- Joins a gas accumulator to a hydraulic cylinder on a robot arm, and carries it. One sits above the barrel, one below.
- Datum: the barrel's axis, and its Ø10 port; forward positive. The barrel is Ø70; a Ø112 gland begins 33 ahead of the port.
- The joint to the barrel is permanent, but no oil may reach it. A sleeve, Ø12 from 35 to 46 off the axis, bridges it. It comes in from outside with an O-ring that measures Ø12.6.
- The accumulator has an M18 x 1.5 stud, is 184 long and up to Ø124, widest 82 from its seat; 22 from the seat it is already Ø88. It should lie back along the barrel.
- One M14 x 1.5 plug and one M10 x 1 fitting also connect here, all on flat seals.
- Up to 330 bar.
- 300 a year.

Three threaded ports and a saddle in one pressure-tight block call for milling from solid. S355, because it is welded to the barrel.

The block is 56 x 42 and ends 88 from the axis, with 10 left to the gland. A saddle of 35.1 radius sits on the barrel.

The accumulator's face leans so that the accumulator points back and 24° away from the barrel. Parallel to it, the Ø124 body would cut into the barrel; at 24° it clears it by about 4, where its Ø88 shoulder comes nearest.

The sleeve's bore comes straight down from the top, so the M14 plug closes the same hole. It is Ø12 where the sleeve sits and Ø12.5 above. The O-ring passes the mouths of the cross holes in that wider part, almost unsqueezed, then enters the fit over a 30° lead-in.

The 8 mm accumulator passage and the 6 mm side passage both meet this bore above the sleeve.

CAD program (CadQuery, mm):

```python
"""Manifold. The x axis is the barrel's axis, forward positive; the port stands at x = 395 and points along z."""

import math
import cadquery as cq

FAR = (0, 1, 0)
RING_LEAD_IN = (1.2, 30)  # of a seat that an O-ring enters: how far it widens a side, and its angle


def polar(radius, angle):
    return radius * math.cos(math.radians(angle)), radius * math.sin(math.radians(angle))


def turned(points, plane):
    """The solid of a profile (r, z) about the plane's normal."""
    solid = cq.Workplane("XZ").polyline(points).close().revolve(360, (0, 0), (0, 1))
    return cq.Workplane(obj=solid.val().moved(plane.location))


def stepped(steps, plane):
    """Round cuts (d, depth) on one axis, widest first, that go down from the plane."""
    points, top = [(0, 0)], 0
    for d, depth in steps:
        points += [(d / 2, -top), (d / 2, -depth)]
        top = depth
    return turned(points + [(0, -top)], plane)


BARREL_D = 70
PORT_X = 395
PORT_D = (10, 12)
PORT_PLUG = 14
PORT_RELIEF = (12.5, 38)
SPLAY = 24
MANIFOLD_PLAN, MANIFOLD_HALF = [(362, 27.5), (418, 27.5), (418, 88), (378, 88), (362, 52)], 21
ACCUMULATOR_AT = cq.Plane((370, 0, 70), FAR, (-polar(1, SPLAY)[0], 0, polar(1, SPLAY)[1]))
MANIFOLD_PLUGS = [cq.Plane((PORT_X, 0, 88), (1, 0, 0), (0, 0, 1)), cq.Plane((PORT_X, MANIFOLD_HALF, 58), (1, 0, 0), FAR)]

# threads M18 x 1.5 and M10 x 1, each with its tap drill and the passage to the port
accumulator = stepped([(18, 16), (16.5, 20.5), (8, 28)], ACCUMULATOR_AT)
side_plug = stepped([(10, 9), (9, 12), (6, 22)], MANIFOLD_PLUGS[1])

# the port: plug thread, relief, the O-ring's lead-in and the reamed bore
relief_r, port_r = PORT_RELIEF[0] / 2, PORT_D[1] / 2
lead_in = (relief_r - port_r) / math.tan(math.radians(RING_LEAD_IN[1]))
port = turned(
    [
        (0, 0),
        (PORT_PLUG / 2, 0),
        (PORT_PLUG / 2, -10),
        (relief_r, -10),
        (relief_r, -PORT_RELIEF[1]),
        (port_r, -PORT_RELIEF[1] - lead_in),
        (port_r, -56),
        (0, -56),
    ],
    MANIFOLD_PLUGS[0],
)

barrel = cq.Workplane("YZ").circle(BARREL_D / 2 + 0.1).extrude(500, both=True)

result = (
    cq.Workplane("XZ")
    .polyline(MANIFOLD_PLAN)
    .close()
    .extrude(MANIFOLD_HALF, both=True)
    .cut(barrel)
    .cut(port)
    .cut(accumulator)
    .cut(side_plug)
)
```
